A bought stator, 38 mm in diameter and 50 mm long, has to be centred in an underwater thruster's pod, kept from turning under 1.3 N m, and cooled of most of its 70 W through a 41 mm shell bore around it. From the end of the pilot that enters the pod's front body, that body's end face is at 5 mm with a 38 mm bore inside it, the stator starts at 6 mm, and a rear housing that slides over the stator's other end begins at 42 mm. A 2 mm wide, 12 mm long key spans front body and stator; the winding is 34.2 mm across and needs 1 mm of air; 1,000 a year, in a dry space.

The can must conduct heat and run true, so I turn it from 6061-T6 tube. The stator seat is bored first, and the pilot is then turned true to it in a collet.

The bore is 38.03 mm, a bonding fit on the stator, with a shoulder that sets its position. Ahead of the shoulder it narrows to 36.2 mm, which leaves 1 mm round the winding. The 40.8 mm outside lies 0.1 mm from the shell, a gap that heat paste fills. The 37.94 mm pilot enters the front body until the can's step meets its end face.

A slot, open at the pilot's end, lets the key pass through the wall. The torque, 68 N at the stator's surface, thus goes from stator to front body without relying on the thin pilot. It stays dry, so it needs no coating.

The model, in FreeCAD:

```python
"""Motor can. The stator is bonded in it, against the shoulder next to the pilot; the pilot's end is x = 0"""

import math
import FreeCAD as App
import Part
from FreeCAD import Vector

edge_break = 0.2
small_lead_in = 0.3
carrier_end_x = 88
stack_x = 89
stator_d = 38
pilot_x = 83
pilot_d = 37.94
can_d, can_bore, can_head_bore, can_end_x = 40.8, 38.03, 36.2, 125
stator_key_angle, stator_keyway_depth, key_play = 90, 0.8, 0.05  # one key clocks stator, can and carrier (the pod's front body), and takes the torque
key_l = 12
key_w = 2


def chamfered(corners):
    """The outline with each chamfer as two plain corners."""
    out = []
    for k, (x, d, chamfer) in enumerate(corners):
        if not chamfer:
            out.append((x, d))
            continue
        for qx, qd, _ in (corners[k - 1], corners[(k + 1) % len(corners)]):
            share = chamfer / math.hypot(qx - x, (qd - d) / 2)
            out.append((x + share * (qx - x), d + share * (qd - d)))
    return out


def half_section(corners, datum=0):
    """The face of a turned piece, with the station `datum` at its origin."""
    points = [Vector(x - datum, d / 2, 0) for x, d in chamfered(corners)]
    return Part.Face(Part.makePolygon(points + points[:1]))


def radial(angle, x, r):
    """A place at radius r from the axis, its z pointing outward."""
    turn = App.Placement(Vector(0, 0, 0), App.Rotation(Vector(1, 0, 0), angle))
    return turn * App.Placement(Vector(x, 0, r), App.Rotation())


# corners: x, diameter, chamfer
CAN_OUTSIDE = [(pilot_x, pilot_d, small_lead_in), (carrier_end_x, pilot_d, 0), (carrier_end_x, can_d, edge_break), (can_end_x, can_d, edge_break)]
CAN_BORE = [(can_end_x, can_bore, small_lead_in), (stack_x, can_bore, 0), (stack_x, can_head_bore, 0), (pilot_x, can_head_bore, 0)]


def key_plane(datum):
    """The floor of the stator's keyway, with the middle of its key at the origin."""
    return radial(stator_key_angle, pilot_x + key_l / 2 - datum, stator_d / 2 - stator_keyway_depth)


can = half_section(CAN_OUTSIDE + CAN_BORE, pilot_x).revolve(Vector(0, 0, 0), Vector(1, 0, 0), 360)

# slot for the stator's key
r = (key_w + key_play) / 2
x1 = -key_w / 2 - key_l / 2  # centres of the slot's round ends
x2 = -key_w / 2 + key_l / 2
z = -2 * key_w
outline = Part.Wire([
    Part.LineSegment(Vector(x1, -r, z), Vector(x2, -r, z)).toShape(),
    Part.Arc(Vector(x2, -r, z), Vector(x2 + r, 0, z), Vector(x2, r, z)).toShape(),
    Part.LineSegment(Vector(x2, r, z), Vector(x1, r, z)).toShape(),
    Part.Arc(Vector(x1, r, z), Vector(x1 - r, 0, z), Vector(x1, -r, z)).toShape(),
])
slot = Part.Face(outline).extrude(Vector(0, 0, 4 * key_w))
can = can.cut(slot.transformed(key_plane(pilot_x).toMatrix())).removeSplitter()

result = can
Part.show(result)
```
